The lowest 420 mm of a goods lift's left mast column must join base, foot and next section, and guide the carriage. Measure from its outer side, front face and bottom; the column is 250 mm deep. The base clasps front and rear with M10 bolts 41 mm in, 20 and 45 mm up. The foot bolts to the outer side with M12 at 75 and 175 mm back, 100 and 180 mm up. A sleeve joins the next section with M10 at the same depths, 30 and 80 mm below the top, and with M6 screws front and rear, 61 mm in and 20 mm below the top. A back panel takes one M4, 61 mm in and 210 mm up. Wheels press with 515 N inside front and rear, 23 to 53 mm in; side rollers run inside the outer wall and on a front edge 84 mm in. The wheels are 80 mm across, and the lowest have their axles 120 mm up when the carriage meets its buffers, which are 50 mm high. Fifty a year, for a dry hall.

The column has to be open inwards, with two flat tracks and one guiding edge, so I make it a channel. It is laser-cut from 4 mm S235, folded and powder coated; at fifty a year a special profile would not repay its tooling.

The front flange is 84 mm wide because its edge is the side rollers' track. The rear one needs only to cover the wheel track and the screws at 61 mm, so it stops at 70 mm. A wheel's 515 N acts 34 mm from the web. Spread over about 100 mm of flange, that bends it with some 70 MPa.

Bolts through the web and at the base get clearance holes. The M6 and M4 holes are tapped in the sheet, so their screws need no nuts beside the wheels. The M6 holes go through both flanges, where the sleeve's screws pull the tracks into line with the next section.

The model, in build123d:

```python
"""Left stub."""

from build123d import *

CLEAR = {2.5: 2.9, 3: 3.4, 4: 4.5, 5: 5.5, 6: 6.6, 8: 9, 10: 11, 12: 13.5}  # clearance holes, ISO 273 medium
BEND_R = {1.5: 2, 2: 2, 2.5: 2.5, 3: 3, 4: 4, 6: 8}  # inside radius by sheet thickness
MAST_X, MAST_D, MAST_T = 266, 250, 4
OPENING_X = 182
REAR_OPENING_X = 196
MAST_JOINTS = (80, 500, 1730, 3115, 4500)
STUB_L, LOWER_L, UPPER_L = (b - a for a, b in zip(MAST_JOINTS[:3], MAST_JOINTS[1:]))
TRACK_SCREW_Z = 20
SPLICE_Y, SPLICE_Z = (75, 175), (30, 80)  # bolts, the heights from a joint
BACK_SCREW_X = 205
TIE_BOLT_X, TIE_BOLT_Z = 225, (100, 125)  # under the wheels, with the buffers fully compressed
FOOT_BOLT_Z = (180, 260)
X, Y, Z = Vector(1, 0, 0), Vector(0, 1, 0), Vector(0, 0, 1)
FROM_BASE = (Align.CENTER, Align.CENTER, Align.MIN)


def facing(point, way):
    """A place whose z axis points along way."""
    return Plane(point, x_dir=Y if abs(way.X) > 0.5 else X, z_dir=way).location


def outline(points):
    """A polygon, counter-clockwise whichever way the points run."""
    area = sum(a[0] * b[1] - a[1] * b[0] for a, b in zip(points, [*points[1:], points[0]]))
    with BuildSketch() as sketch:
        Polygon(*(points if area > 0 else points[::-1]), align=None)
    return sketch.sketch


def folded(points, t):
    """Section of a sheet with square bends: points run along one face, with the metal on their left."""
    face = [Vector(p) for p in points]
    lefts = [Z.cross(b - a).normalized() for a, b in zip(face, face[1:])]
    shifts = [lefts[0], *(a + b for a, b in zip(lefts, lefts[1:])), lefts[-1]]
    back = [p + shift * t for p, shift in zip(face, shifts)]
    with BuildSketch() as sketch:
        add(outline([(p.X, p.Y) for p in face + back[::-1]]))
        for k in range(1, len(face) - 1):
            outer, inner = (face[k], back[k]) if lefts[k - 1].cross(lefts[k]).Z > 0 else (back[k], face[k])
            fillet(sketch.vertices().sort_by_distance(inner)[0], BEND_R[t])
            fillet(sketch.vertices().sort_by_distance(outer)[0], BEND_R[t] + t)
    return sketch.sketch


def holes(points, way, d, depth):
    """Plain holes from their mouths along way."""
    if points:
        with Locations(*[facing(p, way) for p in points]):
            Cylinder(d / 2, depth, align=FROM_BASE, mode=Mode.SUBTRACT)


def mast_channel():
    """Section of the right-hand channel, from the outer front corner of its web."""
    return folded([(OPENING_X - MAST_X, 0), (0, 0), (0, MAST_D), (REAR_OPENING_X - MAST_X, MAST_D)], MAST_T)


def make_right_stub():
    bottom = MAST_JOINTS[0]
    with BuildPart() as part:
        extrude(mast_channel(), STUB_L)
        holes([(0, y, STUB_L - z) for y in SPLICE_Y for z in SPLICE_Z], -X, CLEAR[10], MAST_T)
        holes([(0, y, z - bottom) for y in SPLICE_Y for z in FOOT_BOLT_Z], -X, CLEAR[12], MAST_T)
        holes([(TIE_BOLT_X - MAST_X, 0, z - bottom) for z in TIE_BOLT_Z], Y, CLEAR[10], MAST_D)
        holes([(BACK_SCREW_X - MAST_X, MAST_D, STUB_L / 2)], -Y, 4, MAST_T)
        holes([(BACK_SCREW_X - MAST_X, 0, STUB_L - TRACK_SCREW_Z)], Y, 6, MAST_D)
    return part.part


with BuildPart() as part:
    mirror(make_right_stub(), Plane.YZ)

result = part.part
```
